This is the upper skin of a drone's port inner wing panel, 50 a year. The datum is the leading edge at the root: x outboard, y aft.

The panel is 555 long. Its leading edge runs back to y 87 at the outer end, and a fixed trailing edge follows from y 407.4, with a tongue that reaches in under the skin to y 403. The section is 15% thick with 2.5% camber, on chords of 468 and 381. A lower skin meets this one at the nose. The skin ends at y 407.

It is bonded to ribs at both ends and at x 270, to webs at y 200 and 401, a nose dowel and three stringers. Two flush covers sit in it: 103 x 43 at (90, 77) and 119 x 35 at (82, 289), with 5.5 corners, swept back by 7.5° and 2.7°. A latch button's stem, 12 x 3.6, moves at (547, 310).

In a gust it feels about 1 kPa of suction. Sun and rain.

The shape is shallow and open, so one half mould and a sheet of PC are enough. Vacuum forming suits 50 a year, because the mould is cheap; the skin is then trimmed, routed and painted.

I make it 1 mm thick. Ribs, web and stringers carry it at short intervals, and more thickness would only add mass. The surface runs in straight lines from end to end, so that straight stringers lie against it over their whole length. The nose has a little draft, so the skin comes off the mould where it turns down to the seam.

The openings are 104 x 44 and 120 x 36 with corners of 6, which leaves 0.45 round each cover. The button's hole is 13.5, about 0.5 clear of the stem's corners. Only 1.3 of skin is left between that hole and the outer edge, but the end rib backs it there.

The part in CadQuery (millimetres):

```python
"""Port inner top skin. The leading edge at the root lies at x 230, y 990, z 0, and z is up. The hinge line, at y 1403, is where the section's straight taper starts."""

import math
import cadquery as cq

RIM = 0.09  # half the glue line where two shells butt
PLY = 6
UP = (0, 0, 1)
FLAP, HEEL, TRAILING_EDGE = 55, 8, 0.8  # chord behind the hinge line; half thickness there and at the edge
CAMBER = 0.025  # section
SKIN, SKIN_END = 1, 6  # the skins end this far ahead of the hinge line
STUB_X = 230
BOOM_X = 790
BOOM_RIB_T = 10


class Panel:
    """A straight-tapered lifting surface. Each pair holds at its two ends."""

    def __init__(self, x, nose, hinge, thick, camber=0, heel=(HEEL, HEEL)):
        self.x = x
        self.nose = nose
        self.hinge = hinge
        self.thick = thick
        self.camber = camber
        self.heel = heel


INNER = Panel((STUB_X, BOOM_X - BOOM_RIB_T / 2 - 0.1), (990, 1077), (1403, 1403), (0.15, 0.15), CAMBER)
WING_COVERS = {"front": (0.16, 320, 104, 44), "rear": (0.7, 312, 120, 36)}  # share of the skin's chord, x, length, width
COVER_FRAME = (7, 6, 3)
PIN_FLANGE = (17, 2)
INNER_RIBS = (STUB_X + PIN_FLANGE[1], 500, INNER.x[1] - PLY)
PIN_Y = 1300
SLIDER = (18, 10, 6, 4)  # width, above and below the pin, thickness
BUTTON = (12, 15.5, 28.5)


def between(pair, share):
    return pair[0] + (pair[1] - pair[0]) * share


def stations(start, end, step):
    count = max(round(abs(end - start) / step), 3)
    return [between((start, end), k / count) for k in range(count + 1)]


def faired(rows, y):
    """The row at y, on smooth curves that pass through the given rows and never overshoot them."""
    k = max(0, min(sum(row[0] <= y for row in rows) - 1, len(rows) - 2))
    rates = [[(v - u) / (b[0] - a[0]) for u, v in zip(a, b)] for a, b in zip(rows, rows[1:])]
    slopes = [rates[0], *([2 * p * q / (p + q) if p * q > 0 else 0 for p, q in zip(a, b)] for a, b in zip(rates, rates[1:])), rates[-1]]
    h = rows[k + 1][0] - rows[k][0]
    t = (y - rows[k][0]) / h
    return [(1 + 2 * t) * (1 - t) ** 2 * a + t * (1 - t) ** 2 * h * p + t * t * (3 - 2 * t) * b + t * t * (t - 1) * h * q
            for a, b, p, q in zip(rows[k], rows[k + 1], slopes[k], slopes[k + 1])][1:]


def spline(points):
    return cq.Edge.makeSpline(points, parameters=[float(k) for k in range(len(points))])


def aerofoil(chord, thick, camber, heel, side, inset, stop):
    """(y, z) along the upper (side 1) or lower surface, from the leading edge to stop ahead of the trailing edge. z = 0 runs from the nose to the hinge line."""
    box, count = chord - FLAP, 14

    def naca(y):
        s = y / chord
        return 5 * thick * chord * (0.2969 * s ** 0.5 - 0.126 * s - 0.3516 * s ** 2 + 0.2843 * s ** 3 - 0.1015 * s ** 4)

    def point(t):
        y = (chord - stop) * t * t
        if y > box:
            return cq.Vector(y, -4 * camber * (y - box) + side * between((heel, TRAILING_EDGE), (y - box) / FLAP), 0)
        half = naca(y) + (heel - naca(box)) * (y / box) ** 3
        return cq.Vector(y + 0.06 * half * (1 - t) ** 2, 4 * camber * y * (1 - y / box) + side * half, 0)  # with draft at the nose

    points = [(inset, 0)]
    for k in range(1, count + 1):
        here, way = point(k / count), (point(k / count) - point(k / count - 1e-4)).normalized()
        points.append((here.x + side * inset * way.y, here.y - side * inset * way.x) if k < count else (here.x, here.y - side * inset / way.x))
    return points


def share(panel, x):
    return (x - panel.x[0]) / (panel.x[1] - panel.x[0])


def surface(panel, x, side, inset=0, stop=FLAP + SKIN_END):
    """Points along one surface of a panel at x."""
    ends = [[cq.Vector(panel.x[k], panel.nose[k] + y, z) for y, z in
             aerofoil(panel.hinge[k] + FLAP - panel.nose[k], panel.thick[k], panel.camber, panel.heel[k], side, inset, stop)] for k in (0, 1)]
    return [between(pair, share(panel, x)) for pair in zip(*ends)]


def skin_section(panel, x, side):
    outside, inside = ([nose + cq.Vector(0, 0, side * RIM), *rest] for nose, *rest in (surface(panel, x, side, inset) for inset in (0, SKIN)))
    return cq.Wire.assembleEdges([
        spline(outside),
        cq.Edge.makeLine(outside[-1], inside[-1]),
        spline(inside[::-1]),
        cq.Edge.makeLine(inside[0], outside[0]),
    ])


def surface_z(panel, x, y, side, inset=0):
    edge = spline(surface(panel, x, side, inset))
    low, high = 0.0, 1.0
    for _ in range(20):
        u = (low + high) / 2
        low, high = (u, high) if edge.positionAt(u).y < y else (low, u)
    return edge.positionAt(u).z


def chord_y(panel, x, part):
    """That share of the way along the skin, from the nose."""
    return between((between(panel.nose, share(panel, x)), between(panel.hinge, share(panel, x)) - SKIN_END), part)


def ruling(panel, part, x, side=1):
    """The frame on the inside of a skin, at that share of its chord: x along the straight line in the skin, z out."""
    def spot(x, aft=0):
        y = chord_y(panel, x, part) + aft
        return cq.Vector(x, y, surface_z(panel, x, y, side, SKIN))
    root, tip, third = spot(panel.x[0]), spot(panel.x[1]), between(panel.x, 1 / 3)
    return cq.Plane(between((root, tip), share(panel, x)), tip - root, (tip - root).cross(spot(third, 1) - spot(third, -1)) * side)


BUTTON_HOLE = (INNER_RIBS[-1] - SLIDER[3] / 2, PIN_Y, BUTTON[0] + 1.5)


def cover_point(at, y):
    """Where the inside of the skin lies, about that far aft of a cover's middle: y, z in the cover's frame."""
    x, y = at.origin.x, at.origin.y + y
    return at.toLocalCoords(cq.Vector(x, y, surface_z(INNER, x, y, 1, SKIN))).toTuple()[1:]


def cover_line(at, width):
    reach = width / 2 + COVER_FRAME[1] + 3
    return [cover_point(at, y) for y in stations(-reach, reach, reach / 4)]


def cover_openings():
    """The cutters for the covers' openings, straight up from z 0."""
    cutters = []
    for part, x, length, width in WING_COVERS.values():
        at = ruling(INNER, part, x)
        line = cover_line(at, width)
        front, rear = (at.toWorldCoords((0, y, faired(line, y)[0] + SKIN / 2)) for y in (-width / 2, width / 2))
        middle, along = (front + rear) * 0.5, at.xDir
        plane = cq.Plane((middle.x, middle.y, 0), (along.x, along.y, 0), UP)
        cutters.append(
            cq.Workplane(plane)
            .rect(length, math.hypot(rear.x - front.x, rear.y - front.y))
            .extrude(50)
            .edges("|Z")
            .fillet(6)
        )
    return cutters


panel = INNER
side = 1

result = cq.Workplane(obj=cq.Solid.makeLoft([skin_section(panel, x, side) for x in panel.x], True))
for opening in cover_openings():
    result = result.cut(opening)

x, y, d = BUTTON_HOLE
result = result.cut(cq.Workplane("XY").center(x, y).circle(d / 2).extrude(40))
```
